Two corners of a robot pedestal are cut off by slanted walls, and each of these needs a brace to the floor plate. Measure from the foot of the slanted wall's outer face, at its middle. The wall rises 654 mm to the top plate, which overhangs it by 8 mm. The floor plate runs on outward for about 340 mm.

One floor anchor sits 152 mm out and 110 mm to one side, another 95 mm out and 173 mm to the other. Leave room for a spanner on both. When the arm stops hard, the nearer anchor holds the floor plate down with about 15 kN, and the brace should pass this into the wall. The corner faces a walkway. The pedestal is welded mild steel, painted. 600 a year.

The force comes in low and far out and leaves along the wall, so a tapering plate suits it: 200 mm wide at the floor, 8 mm at the top. The foot reaches past the anchor at 152 mm. The top is as wide as the overhang, so the upper end stays under the top plate.

I cut it from 20 mm S235. The anchor's 15 kN at 152 mm makes 2.3 kN m at the wall, and over a root 654 mm high that is 2,300,000 / (20 × 654² / 6) = 1.6 MPa. Standing upright in the middle, it leaves 110 − 10 = 100 mm beside the nearer anchor for the spanner.

The outer end of the foot is a 20 mm upright edge instead of a sharp point, which would melt away under the weld. The two long sloping edges face the walkway and are broken by 0.3 mm.

CAD program (CadQuery, mm):

```python
"""Pedestal gusset, drawn lying flat: x runs outward from the wall, y up from the floor plate, and the wall's middle is at z = 10."""

import cadquery as cq

PEDESTAL_HEIGHT = 750
EDGE_BREAK = 0.3
TOP_THICK = 46
FLOOR_THICK = 50
RIB_THICK = 20
WALL_HEIGHT = PEDESTAL_HEIGHT - TOP_THICK - FLOOR_THICK
GUSSET = (200, 8)

plate = (
    cq.Workplane("XY")
    .polyline([(0, 0), (GUSSET[0], 0), (GUSSET[0], RIB_THICK), (GUSSET[1], WALL_HEIGHT), (0, WALL_HEIGHT)])
    .close()
    .extrude(RIB_THICK)
    .edges()
    .filter(lambda edge: edge.BoundingBox().ylen > WALL_HEIGHT / 2 and edge.Center().x > GUSSET[1])
    .chamfer(EDGE_BREAK)
)

result = plate
```
